**Job:** hold the roller that tightens a toothed belt in a robot's drive unit, and let it be moved up by up to 2 mm and down by as much.

- It lies against the inside of a wall. The wall has two upright slots for M5 screws, one above the other, centred 78.5 and 41.5 mm above the floor.
- The roller turns on a 12 mm pin at the upper slot. The pin has its own M5 thread for the upper screw.
- The belt presses the roller down with up to 300 N, as much as 37 mm from this part's inner face.
- A set screw in the unit's floor pushes up from below. Its axis is 4 mm from the wall. It is 12 mm long and flush at height 20 when the roller is in mid-travel.
- The belt's edge runs 10 mm from the wall.
- Mechanics adjust it from outside, without opening the unit.
- 16 a year.

A plain bar is enough: 20 mm wide, 58 mm long and 8 mm thick, cut from 6061 plate. The thickness leaves 2 mm to the belt's edge, and gives the pressed-in pin a long seat.

The pin's hole is reamed to 12 mm, with 4 mm of metal at each side. The lower hole is tapped M5, since no nut could be held inside the closed unit.

The worst load tips the bar's top away from the wall. It acts 37 + 4 = 41 mm from the set screw's axis: 300 N × 41 mm = 12.3 N m. The bar pivots on its lower end, 46.5 mm below the pin, so the upper screw is pulled with 12.3 / 0.0465 = 265 N. An M5 screw holds that with ease. This is why the bar reaches so far below the roller.

Its foot is at height 32, just where the set screw's tip stands in mid-travel. The screw jacks the bar up and also backs the clamps against slipping. The corners are rounded by 4 mm.

The part in OpenSCAD (millimetres):

```openscad
// Tensioner slide. The two screws in the outer wall clamp it. With them eased, a set screw in the unit's floor jacks it up: one turn takes up 0.5 mm of belt. The bar is drawn lying flat: y is the height above the floor that the robot stands on.

$fn = 96;

AXLE_D = 12;
AXLE_Z = 78.5;
SLIDE_SCREW_D = 5;
SLIDE_SCREW_Z = 41.5;
SLIDE_W = 20;
SLIDE_T = 8;
SLIDE_BOTTOM = 32;
SLIDE_TOP = 90;
CORNER_R = 4;
eps = 0.01;

// A rectangle between limits.
module span(x0, x1, y0, y1, radius = 0) {
    translate([x0 + radius, y0 + radius])
        offset(r = radius)
            square([x1 - x0 - 2 * radius, y1 - y0 - 2 * radius]);
}

// A hole through the slide at height y.
module bore(d, y) {
    translate([0, y, -eps])
        cylinder(d = d, h = SLIDE_T + 2 * eps);
}

difference() {
    linear_extrude(SLIDE_T)
        span(-SLIDE_W / 2, SLIDE_W / 2, SLIDE_BOTTOM, SLIDE_TOP, CORNER_R);
    bore(AXLE_D, AXLE_Z);  // reamed
    bore(SLIDE_SCREW_D, SLIDE_SCREW_Z);  // tap
}
```
